- A balancing arm's upper link is a 90 mm square tube, wall 4, that swings on a cross boss 90 mm in diameter and 116 mm long. A pair of these plates extends it backwards, so that an air cylinder can pull the tail down.
- Datum: the boss's axis. The cylinder's pin, 35 mm, lies 270 mm behind it on the tube's centre line.
- The plates lie flat on the tube's two sides, 90 mm apart, and the boss passes through both.
- The link swings between two uprights 120 mm apart.
- The pair shares the pull, which stays nearly upright while the link swings from 20° below level to 40° above: 11.3 kN at full load, 18 kN at most.
- The pin must run true through both plates.
- 300 a year.

Each plate is a cantilever that takes half the pull, 9 kN at most. It tapers from 107 mm just behind the boss to 80 mm at the tail. In 10 mm S355 the section just behind the boss sees 9 kN × 225 mm / 19,200 mm³ = 105 MPa at the highest pull, and 66 MPa at normal full load. Ten millimetres also leaves 5 mm to each upright.

The outline is laser-cut. A 90.4 mm hole slips over the boss for welding. Ahead of it the plate runs on along the tube, to 150 mm from the boss's axis, and narrows to 60 mm, so at its end flat tube wall is left for the weld beads.

The tail is rounded about the pin, with 24 mm of steel behind the hole. Both pin holes are reamed in line after welding, since welding would pull finished holes out of line. The program shows them finished: the laser cuts them at 33 mm, which leaves 1 mm all round to bore and ream. A 1 mm lead-in helps the pin start.

CAD program (CadQuery, mm):

```python
"""Tail plate."""

import cadquery as cq

WELD_GAP = 0.4  # on the diameter, where a round piece is welded into a plate
LEAD = 1  # lead-in chamfers
TAIL = 270
UPPER_TUBE = 90
BOSS_D = 90
PIN_D = 35
TAIL_T, TAIL_R, TAIL_ROOT, TAIL_LAP = 10, 42, 56, 150


def pin_holes(plate, points):
    """Through a fork's plate, with a lead-in on the side that the pin comes from."""
    top = plate.faces(">Z").workplane(origin=(0, 0, 0))
    return top.pushPoints(points).cskHole(PIN_D, PIN_D + 2 * LEAD, 90)


back, tip = -TAIL - TAIL_R, UPPER_TUBE / 2 - 15
plate = (
    cq.Workplane("XY")
    .polyline([(back, 2 - TAIL_R), (0, -TAIL_ROOT), (TAIL_LAP, -tip), (TAIL_LAP, tip), (0, TAIL_ROOT), (back, TAIL_R - 2)])
    .close()
    .extrude(TAIL_T)
)
for corners, radius in (("<X", TAIL_R - 3), ("(<Y or >Y)", 100), (">X", 10)):
    plate = plate.edges(f"|Z and {corners}").fillet(radius)
plate = plate.faces(">Z").workplane(origin=(0, 0, 0)).hole(BOSS_D + WELD_GAP)
plate = pin_holes(plate, [(-TAIL, 0)])

result = plate
```
